Two metal lugs of opposite polarity share one fixing in an alternator rectifier. This part keeps them apart and in line. Datum: the fixing axis, with z 0 on the earthed lug's face and z up toward the live lug. Sizes in mm.

- Earthed lug: 19 across, with a pocket 10.8 across and 1.2 deep.
- Live lug: 19 across, from z 4.5 to 14.5. Its hole is 10.8 across at the bottom and 11.5 at the top.
- A terminal board lies on the live lug, up to z 19.3, and must be centred too; its hole is 10.6 at the narrowest.
- An earthed rivet runs through everything. It is 7.9 across down to the floor of the earthed lug's pocket, where its shoulder seats, and 5.5 below.
- Insulation between live and earthed metal: 0.8 of solid material or 1.5 of air.
- Clamp force 0.8 kN for life, at up to about 180 °C.
- 200,000 a year.

Steady pressure at 180 °C rules out ordinary nylon, so this is PPS with 40 % glass, injection moulded.

- A sleeve of 10.6 mm runs up from the 4.5 mm thick body, through the live lug and into the board, and ends at z 18.9. It insulates the rivet and centres both neighbours. Its wall is 1.07 mm, above the 0.8 mm needed.
- A spigot 1 mm long centres the part in the earthed lug's pocket, without touching its floor.
- The bore is 8.2 mm at its narrowest, which passes the rivet.
- The rim is 21.8 mm across, 1.4 mm beyond the lugs all round, and so lengthens the surface path between them.
- A ring groove 2.4 mm deep, open toward the earthed lug, evens out the walls. The face left there has about 113 mm², so the clamp makes 7 MPa.
- Everything draws along the axis, with a 0.4 mm chamfer on the sleeve's end to find the holes.

CAD program (OpenSCAD, mm):

```openscad
// Spacer.

$fn = 96;

DRAFT = 1;
CORE_DRAFT = 2;
EDGE = 0.5;  // radius of the rim's lower edge
LEAD_IN = 0.4;  // chamfer of the sleeve's end
SPACER_T = 4.5;
FREE_HOLE = 8.2;
SPACER_D = 21.8;
SPACER_LAND = 0.25;
LAND_D = 18.5;
// the sleeve runs through the live lug into the board, and centres both
SLEEVE_D = 10.6;
SLEEVE_L = 14.4;
SPIGOT_L = 1;
GROOVE_R = [6.4, 7.8];
GROOVE_DEPTH = 2.4;
SPACER_RIM = SPACER_T - SPACER_LAND;
EDGE_STEPS = 16;
eps = 0.01;

// The change of radius over a length by the draft.
function drafted(length, angle = DRAFT) = length * tan(angle);

// A profile of [radius, height] points revolved about Z.
module turned(points) {
    rotate_extrude() polygon(points);
}

module sleeve_bore() {
    top = SPACER_T + SLEEVE_L;
    bottom = -SPIGOT_L;
    bottom_r = FREE_HOLE / 2 + drafted(top - bottom, DRAFT / 2);
    turned([
        [0, bottom - eps],
        [bottom_r, bottom - eps],
        [bottom_r, bottom],
        [FREE_HOLE / 2, top],
        [FREE_HOLE / 2, top + eps],
        [0, top + eps],
    ]);
}

module rim() {
    // centre of the lower edge's arc, tangent to the underside and the drafted wall
    edge_z = SPACER_LAND + EDGE;
    edge_r = SPACER_D / 2 - drafted(SPACER_RIM - edge_z) - EDGE / cos(DRAFT);
    turned(concat(
        [[0, SPACER_LAND]],
        [for (i = [0:EDGE_STEPS])
            let (a = -90 + (90 - DRAFT) * i / EDGE_STEPS)
            [edge_r + EDGE * cos(a), edge_z + EDGE * sin(a)]],
        [[SPACER_D / 2, SPACER_RIM], [0, SPACER_RIM]]
    ));
}

module land() {
    cylinder(d = LAND_D, h = SPACER_T);
}

module sleeve() {
    top = SPACER_T + SLEEVE_L;
    top_r = SLEEVE_D / 2 - drafted(SLEEVE_L, DRAFT / 2);
    turned([
        [0, -SPIGOT_L],
        [SLEEVE_D / 2 - drafted(SPIGOT_L), -SPIGOT_L],
        [SLEEVE_D / 2, 0],
        [SLEEVE_D / 2, SPACER_T],
        [top_r + LEAD_IN * sin(DRAFT / 2), top - LEAD_IN * cos(DRAFT / 2)],
        [top_r - LEAD_IN, top],
        [0, top],
    ]);
}

module groove() {
    turned([
        [GROOVE_R[0], -eps],
        [GROOVE_R[1], -eps],
        [GROOVE_R[1], 0],
        [GROOVE_R[1] - drafted(GROOVE_DEPTH, CORE_DRAFT), GROOVE_DEPTH],
        [GROOVE_R[0] + drafted(GROOVE_DEPTH, CORE_DRAFT), GROOVE_DEPTH],
        [GROOVE_R[0], 0],
    ]);
}

difference() {
    union() {
        rim();
        land();
        sleeve();
    }
    sleeve_bore();
    groove();
}
```
